When a driver hooks a fork onto his loader, something at each side must centre the 880 mm wide carrier between faces 894 mm apart. Measure up the fork's flat back from the root of the lower ledge, and out from that back. An 8 mm mounting plate ends against the piece's inner face and reaches 427 mm up. The ledge is 8 mm thick; it starts at 0 up and 8 mm out and runs 74 mm outward, falling 37° off square. At its outer end it is only a 22 mm wide bridge behind a 65 mm wide window for the latch pin. A lip, also 8 mm thick, starts 419 mm up and runs 42 mm outward, falling 40°. Each latch pin can pull on its bridge with 9 kN, half of which comes to this piece. Nothing limits the room outboard. 600 a year, hand-welded, wet surroundings.

Besides centring the carrier, this piece must hold the outer end of the ledge's bridge. Without it the bridge would stick out 65 mm behind the window, held at one end only.

It is an 8 mm S355 plate, laser-cut and standing on edge on the fork's back. The same cut serves left and right. The lower end follows the ledge out to its tip, so the whole end of the bridge can be welded and its 4.5 kN runs in the plane of the plate. The upper end follows the lip in the same way and ties it to the back.

Between them the plate stands 54 mm out at the bottom. From 254 to 291 mm up it slopes in to 30 mm, then widens again to the lip's tip. Two notches, 44 mm wide and 18 mm deep with 3 mm corners, are cut in the wide part.

The model, in FreeCAD:

```python
"""Guide. x runs up the fork's back and y out from it; x = 0 lies 6 mm above the ledge's root, so heights here are 6 less than the brief's."""

from math import cos, radians, sin
import FreeCAD as App
import Part
from FreeCAD import Vector

PLATE = 8
CORNER_R = 3
POCKET_LOW = -6
POCKET_H = 419  # 16 1/2 inches, from the ledge's root to the lip's
POCKET_TOP = POCKET_LOW + POCKET_H
LIP_SLOPE = 40
LIP_LONG = 42
LIP_LAND = 8  # the mounting plate passes the lip's root by this, and the V between them is welded full
LEDGE_SLOPE = 37
LEDGE_LONG = 74
GUIDE_NARROW, GUIDE_WIDE, GUIDE_RAMP = 30, 54, (248, 285)
GUIDE_NOTCHES, GUIDE_NOTCH_W, GUIDE_NOTCH_DEEP = (30, 92), 44, 18


def polar(origin, length, angle):
    return origin[0] + length * cos(radians(angle)), origin[1] + length * sin(radians(angle))


top = POCKET_TOP + LIP_LAND
lip_heel = polar((POCKET_TOP, PLATE), PLATE, LIP_SLOPE)
lip_tip = polar(lip_heel, LIP_LONG, 90 + LIP_SLOPE)
ledge_tip = polar((POCKET_LOW, PLATE), LEDGE_LONG, 90 + LEDGE_SLOPE)
toe = polar(ledge_tip, -PLATE, LEDGE_SLOPE)
heel = polar((POCKET_LOW, PLATE), -PLATE, LEDGE_SLOPE)

notches = []
for s in GUIDE_NOTCHES:
    corner = Vector(s - GUIDE_NOTCH_W / 2, GUIDE_WIDE - GUIDE_NOTCH_DEEP, -PLATE)
    notch = Part.makeBox(GUIDE_NOTCH_W, 2 * GUIDE_NOTCH_DEEP, 2 * PLATE, corner)
    upright = [e for e in notch.Edges if e.BoundBox.ZLength > PLATE]
    notches.append(notch.makeFillet(CORNER_R, upright))

outline = [(heel[0], 0), (top, 0), (top, PLATE), lip_heel, lip_tip, (GUIDE_RAMP[1], GUIDE_NARROW),
           (GUIDE_RAMP[0], GUIDE_WIDE), (POCKET_LOW, GUIDE_WIDE), ledge_tip, toe]
points = [Vector(x, y, -PLATE / 2) for x, y in outline]
guide = Part.Face(Part.makePolygon(points + points[:1])).extrude(Vector(0, 0, PLATE))
for notch in notches:
    guide = guide.cut(notch)

result = guide
Part.show(result)
```
